Carries a robot joint's motor and gear as one unit. Heights are from the housing's output end.
- Gear: Ø110, with a Ø88 recess at 42 to 43.5 mm; twelve M4 × 30 screws on Ø102 reach 8.5 mm past its face. Inside, it is open to Ø62 down to the wave generator, whose hub ends at 25 mm.
- Housing: Ø110.04 bore up to a ledge at 52.5 mm, Ø90 inside and 8.5 thick, with eight Ø5.5 holes on Ø98, a 5 mm dowel hole, and ways for four M3 cover pillars on Ø100.
- Front bearing 35 × 47 × 7 from 35.5 mm; shaft seal 34 × 42 × 4 from 30.5.
- Stator Ø76, its core from 50 to 73 mm, windings 4 mm beyond each end; its leads leave sideways.
- A bearing plate closes the motor at 80 mm, with four M3 screws and a 3 mm dowel on Ø82. Its Ø76 spigot reaches 2 mm into the frame and centres it.
- Reaction torque up to 204 N m; motor heat must reach the housing.
- 1,500 a year.

Bearing, seal, stator and gear must share one axis, so I turn their seats in one piece of 6061, which also leads the motor's heat away.

A flange 9 mm thick lies between gear and ledge and holds the threads for both. Eight M5 on a 49 mm radius must each hold 204 / 0.049 / 8 = 520 N by friction, which a tightened M5 does. The flange is Ø109.8, loose in the housing, because the Ø87.98 pilot centres it in the gear and the gear centres itself in the bore. A tighter flange would fight that.

Above the flange a sleeve of Ø88 passes the ledge with 1 mm a side. It is bored Ø76.04 for the bonded stator, which leaves a 6 mm wall for the plate's screws. Below, a Ø54 nose reaches into the gear with bearing and seal. A slot 10 mm wide and 8 deep in the top edge lets the leads out.

The model, in CadQuery:

```python
"""Large frame."""

import math
import cadquery as cq

LEAD = 0.5  # lead-in chamfer
EDGE = 0.3  # edge break, and lead-in on thin walls
SLIP = 0.02  # on the radius of the bore for the bonded stator
FRAME_PLAY = 0.1  # off the radius of the motor frame's flange: the gear centres the frame, and the housing centres the gear
BEARING_PLAY = 0.01  # on the radius of the bearing's seat, and off the radius of the pilot in the gear
GAP = 0.5  # between faces that must not touch
PITCH = 0.5

DOWEL, DOWEL_LENGTH, DOWEL_PROUD = 3, 8, 3

cap_screw_r, cap_screw_angles = 50, (47, 106, 254, 313)
gear_r, gear_top = 55, 42
race_r = 43
gear_screw, gear_screw_r, gear_screw_start = 4, 51, 0
frame_screw, frame_screw_r = 5, 49
frame_screw_angles, frame_dowel_angle = (15, 75, 135, 165, 195, 225, 285, 345), 187
flange_top, frame_r, frame_top, nose_r = 52.5, 44, 80, 27  # motor frame
front_bearing, front_z, seal_r = (35, 47, 7), 35.5, 21  # 6807
stator_r, stator_z, stack, end_turns = 38, 50, 23, 4
plate_top, plate_screw, plate_screw_length, plate_screw_r = 88, 3, 14, 41

GEAR_SCREWS = 12
GEAR_PILOT = 1.5
FRAME_DOWEL = 5
SEAL = 4
PLATE_SCREW_ANGLES = (20, 110, 200, 290)
PLATE_DOWEL_ANGLE = 335
LEAD_ANGLE = 150
LEAD_SLOT = 10


def polar(r, a):
    return r * math.cos(math.radians(a)), r * math.sin(math.radians(a))


def evenly(count, start=0.5):
    """Angles round a circle, the first so many steps off the x axis."""
    return [(k + start) * 360 / count for k in range(count)]


def corners(profile):
    """The (r, z) points of a closed profile; a third number chamfers that corner."""
    points = []
    for before, here, after in zip(profile[-1:] + profile, profile, profile[1:] + profile[:1]):
        if len(here) == 2:
            points.append(here)
            continue
        for other in (before, after):
            t = here[2] / math.dist(here[:2], other[:2])
            points.append((here[0] + t * (other[0] - here[0]), here[1] + t * (other[1] - here[1])))
    return points


def holes(r, angles, z, d, depth):
    """Cutters for like holes on a circle, upwards from z, or downwards if the depth is negative."""
    return (
        cq.Workplane("XY", origin=(0, 0, z))
        .pushPoints([polar(r, a) for a in angles])
        .circle(d / 2)
        .extrude(depth)
    )


def race(bearing):
    """The radii of a ball bearing: bore, shoulder of the inner ring, shoulder of the outer ring, outside."""
    bore, outside = bearing[0] / 2, bearing[1] / 2
    land = 0.3 * (outside - bore)
    return bore, bore + land, outside - land, outside


bore, _, shoulder, outside = race(front_bearing)
seal_z = front_z - 1 - SEAL
gear_face_z = gear_top + GEAR_PILOT  # where the gear's rim lies on the motor frame's flange
nose, floor = seal_z - 1.5, stator_z - end_turns - 1
pilot, rim, seat = race_r + 1 - BEARING_PLAY, gear_r - FRAME_PLAY, stator_r + SLIP

frame_profile = [
    (bore + 1.5, nose),
    (nose_r, nose, LEAD),
    (nose_r, gear_top),
    (pilot, gear_top, EDGE),
    (pilot, gear_face_z),
    (rim, gear_face_z, EDGE),
    (rim, flange_top, LEAD),
    (frame_r, flange_top),
    (frame_r, frame_top, LEAD),
    (seat, frame_top, LEAD),
    (seat, stator_z),
    (stator_r - 0.8, stator_z),
    (stator_r - 0.8, floor),
    (outside + BEARING_PLAY, floor, LEAD),
    (outside + BEARING_PLAY, front_z),
    (shoulder, front_z),
    (shoulder, front_z - GAP),
    (seal_r, front_z - GAP),
    (seal_r, seal_z),
    (bore + 1.5, seal_z),
]

frame = cq.Workplane("XZ").polyline(corners(frame_profile)).close().revolve(360, (0, 0), (0, 1))

# gear screws, frame screws, cap pillars and frame dowel
flange = flange_top - gear_face_z
frame = (
    frame
    .cut(holes(gear_screw_r, evenly(GEAR_SCREWS, gear_screw_start), gear_face_z, gear_screw, flange))
    .cut(holes(frame_screw_r, frame_screw_angles, gear_face_z, frame_screw, flange))
    .cut(holes(cap_screw_r, cap_screw_angles, gear_face_z, 3, flange))
    .cut(holes(frame_screw_r, [frame_dowel_angle], gear_face_z, FRAME_DOWEL - 0.02, flange))
)

# plate screws and plate dowel; a blind thread's core hole goes three pitches deeper
thread = plate_screw_length - (plate_top - frame_top) + 1.5
frame = (
    frame
    .cut(holes(plate_screw_r, PLATE_SCREW_ANGLES, frame_top, plate_screw - PITCH, -(thread + 3 * PITCH)))
    .cut(holes(plate_screw_r, PLATE_SCREW_ANGLES, frame_top, plate_screw, -thread))
    .cut(holes(plate_screw_r, [PLATE_DOWEL_ANGLE], frame_top, DOWEL - 0.02, -(DOWEL_LENGTH - DOWEL_PROUD)))
)

lead_slot_z = stator_z + stack - 1
lead_slot = (
    cq.Workplane("XY")
    .box(12, LEAD_SLOT, frame_top - lead_slot_z, centered=(True, True, False))
    .translate((plate_screw_r, 0, lead_slot_z))
    .rotate((0, 0, 0), (0, 0, 1), LEAD_ANGLE)
)

result = frame.cut(lead_slot)
```
